A vacuum chamber's front flange has ears that stick out past its side walls and carry the door's hinges and latch. This part backs up an ear, so that the latch can't bend it forward.

- It stands on the 304 side wall, between the flange's rear face and a stiffening rib 98.96 mm behind it, square to both. The rib is 55 mm high.
- Worst load: 2.1 kN forward on the ear, 77 mm out from the wall, for each of these parts.
- Limit 82 MPa at up to 220 °C.
- An air duct's edge hangs down just behind the flange, to 44.6 mm off the wall. Elsewhere there are 52 mm.
- The wall has weld beads along flange and rib.
- Permanent, no upkeep.
- 600 a year.

A flat plate on edge is stiffest in the direction of the pull. I laser cut it from 6.35 mm 304, the metal of its neighbours, and weld it to wall, flange and rib. It needs no bend.

At the flange it is 44 mm high, the most that fits under the duct's edge with 0.6 mm to spare. It slopes down to 37 mm at the rib. The two corners on the wall are cut off by 4 mm, to clear the weld beads there.

That leaves 40 mm of joint at the flange. The pull acts about 53 mm outside the joint's middle: 2100 x 53 / (6.35 x 40² / 6) = 66 MPa in bending, plus 8 MPa of direct pull. The sum, 74 MPa, stays under 82 MPa without counting the flange's own stiffness. This needs welds as strong as the plate: at the flange, an unbroken fillet along both faces, each with a throat of at least 3.2 mm. Neither may run over the top edge, where only 0.6 mm is free under the duct. Its length fills the 98.96 mm bay, so the rib takes part of the load.

The model, in CadQuery:

```python
"""Flange gusset. Leads the pull of a hinge or the latch from the flange back to the front rib."""

import cadquery as cq

GA11 = 3.04
SNIPE = 2  # half of what is cut off each corner on the wall


def row(pitch, count, middle=0):
    return [middle + pitch * (k - (count - 1) / 2) for k in range(count)]


ROOM_D = 610
RIB_T = GA11
FLANGE_T = 8
SHELL_L = ROOM_D - FLANGE_T
RIB_STEPS = row(100, 5, 300)
BAY_L = SHELL_L - RIB_STEPS[-1] - RIB_T  # between the front rib and the flange
GUSSET_T = 6.35
GUSSET_HS = (37, 44)

gusset = (
    cq.Workplane("XZ")
    .polyline([(-BAY_L / 2, 0), (BAY_L / 2, 0), (BAY_L / 2, GUSSET_HS[1]), (-BAY_L / 2, GUSSET_HS[0])])
    .close()
    .extrude(GUSSET_T / 2, both=True)
    .edges("|Y")
    .edges("<Z")
    .chamfer(2 * SNIPE)  # clear of the welds
)

result = gusset
```
